Each leg of a 1.7 kg humanoid hangs from a disc that turns it left and right. This piece joins that disc to the servo below, which swings the leg sideways.
- Datum: the underside of the yaw disc. It has four 2 mm screws on a 12.5 mm circle, at 45 degrees to the walking direction, a centre screw with a 5.6 mm head, and two 1.5 mm pins fore and aft on that circle.
- The roll axis runs fore and aft, 24.9 mm below.
- On it sit two discs, 17 mm across, with outer faces 40.9 mm apart. They have the same screws, and pins 1 mm high above and below the centre. The rear disc can slide inward by 0.4 mm.
- The leg is offered up from below, with its discs already fitted.
- The leg rolls 15 degrees inward and 40 outward. The servo's case reaches 10.5 mm above the axis and 30.5 mm outward.
- Stall torque is 1.37 N m.
- 2,000 a year.

Two discs facing outward and one above call for a strap bent into a U. I use 1.5 mm 5052-H32, laser cut and folded, with the cheeks 40.9 mm apart inside.

Getting the leg in is the hard part, because the pins stand 1 mm proud of the discs. Each cheek therefore has a 1.7 mm slot, open at its lower end and widened there to 3.4 mm, so the pins run up it and centre the disc. The rear disc's 0.4 mm of slide gives the room to push.

The web is 22 mm wide. With the leg rolled out 40 degrees, the servo's case passes the web's edge by 0.35 mm, so it can't be wider. The cheeks taper to a 9 mm radius round the discs. Only the driven cheek carries torque, and twists the web: 3 x 1,370 / (22 x 1.5²) = 83 MPa at stall. This sheet yields in shear at 90 to 110 MPa. At 1.2 mm the web would see 3 x 1,370 / (22 x 1.2²) = 130 MPa, and take a lasting twist. The web at stall and the case's gap are to be tested.

The model, in CadQuery:

```python
"""Hip yoke, drawn upside down: z = 0 is the underside of the yaw disc, and z points down. The discs are called horns here.
The roll horns' pins run up the slots in its cheeks. The rear horn slides inward by 0.4, which is the room to push the leg in."""

from math import cos, radians, sin
import cadquery as cq

SERVO_SIDE = 10.5
SERVO_FACE = 15.25
CLEAR = 2.2
CENTRE_HOLE = 7.4
SHEET, BEND_R = 1.5, 1.5  # 1.2 would take a lasting twist in the web at stall
BEND = BEND_R + SHEET
HEAD_GAP = 2.4  # in the brackets that hold the leg's roll servos, between web and servo, for screw heads
BRACKET_SHEET = 1.2  # of those brackets
SEAT = BRACKET_SHEET + HEAD_GAP + SERVO_SIDE  # from the outside of such a bracket's web to its servo's axis
HORN_TOP = 5.2
HORN_PCD = 12.5
PIN_HOLE = 1.7
PIN_FUNNEL = 3.6
LONG_FORK = 28
ANKLE_Z = 26.5
SHIN = 65
THIGH = 65
TRUNK = 108
ANKLE_PITCH_Z = ANKLE_Z + SEAT + LONG_FORK
KNEE_Z = ANKLE_PITCH_Z + SHIN
HIP_PITCH_Z = KNEE_Z + THIGH
HIP_Z = HIP_PITCH_Z + LONG_FORK + SEAT
SHOULDER_Z = HIP_Z + TRUNK
CHEST_FLOOR = -42.2
PELVIS_Z = SHOULDER_Z + CHEST_FLOOR - HORN_TOP - SERVO_FACE
YOKE_Z = PELVIS_Z - SERVO_FACE - HORN_TOP
YOKE_R, STRAP_HALF = 9, 11  # round a horn, and half the width of the web and its bends


def bend(side, inner=BEND_R, outer=BEND):
    """The quarter round between the web and a flange whose outer face is at x = side."""
    x, c, s = side - outer, cos(radians(45)), sin(radians(45))
    return (
        cq.Workplane("XZ")
        .moveTo(x, 0)
        .threePointArc((x + outer * s, outer - outer * c), (side, outer))
        .lineTo(x + inner, outer)
        .threePointArc((x + inner * s, outer - inner * c), (x, outer - inner))
        .close()
        .extrude(STRAP_HALF, both=True)
    )


half, drop = SERVO_FACE + HORN_TOP + SHEET, YOKE_Z - HIP_Z

web = (
    cq.Workplane("XY")
    .rect(2 * (half - BEND), 2 * STRAP_HALF)
    .extrude(SHEET)
    .pushPoints([(0, 0)])
    .circle(CENTRE_HOLE / 2)
    .polarArray(HORN_PCD / 2, 45, 360, 4)
    .circle(CLEAR / 2)
    .pushPoints([(-HORN_PCD / 2, 0), (HORN_PCD / 2, 0)])
    .circle(PIN_HOLE / 2)
    .cutBlind(SHEET)
)

cheek = (
    cq.Workplane("YZ", origin=(half - SHEET, 0, 0))
    .moveTo(-STRAP_HALF, BEND)
    .lineTo(STRAP_HALF, BEND)
    .lineTo(YOKE_R, drop)
    .threePointArc((0, drop + YOKE_R), (-YOKE_R, drop))
    .close()
    .extrude(SHEET)
)

# the horn's holes, then the pin slot with its funnel
horn = cq.Workplane("YZ", origin=(half - SHEET, 0, drop))
holes = (
    horn.circle(CENTRE_HOLE / 2)
    .polarArray(HORN_PCD / 2, 45, 360, 4)
    .circle(CLEAR / 2)
    .extrude(SHEET)
)
slot = (
    horn.moveTo(-PIN_HOLE / 2, -HORN_PCD / 2)
    .threePointArc((0, -HORN_PCD / 2 - PIN_HOLE / 2), (PIN_HOLE / 2, -HORN_PCD / 2))
    .lineTo(PIN_HOLE / 2, HORN_PCD / 2 + 0.8)
    .lineTo(PIN_FUNNEL / 2, YOKE_R)
    .lineTo(PIN_FUNNEL / 2, YOKE_R + 1)
    .lineTo(-PIN_FUNNEL / 2, YOKE_R + 1)
    .lineTo(-PIN_FUNNEL / 2, YOKE_R)
    .lineTo(-PIN_HOLE / 2, HORN_PCD / 2 + 0.8)
    .close()
    .extrude(SHEET)
)
cheek = cheek.cut(holes).cut(slot).union(bend(half))

result = web.union(cheek).union(cheek.mirror("YZ"))
```
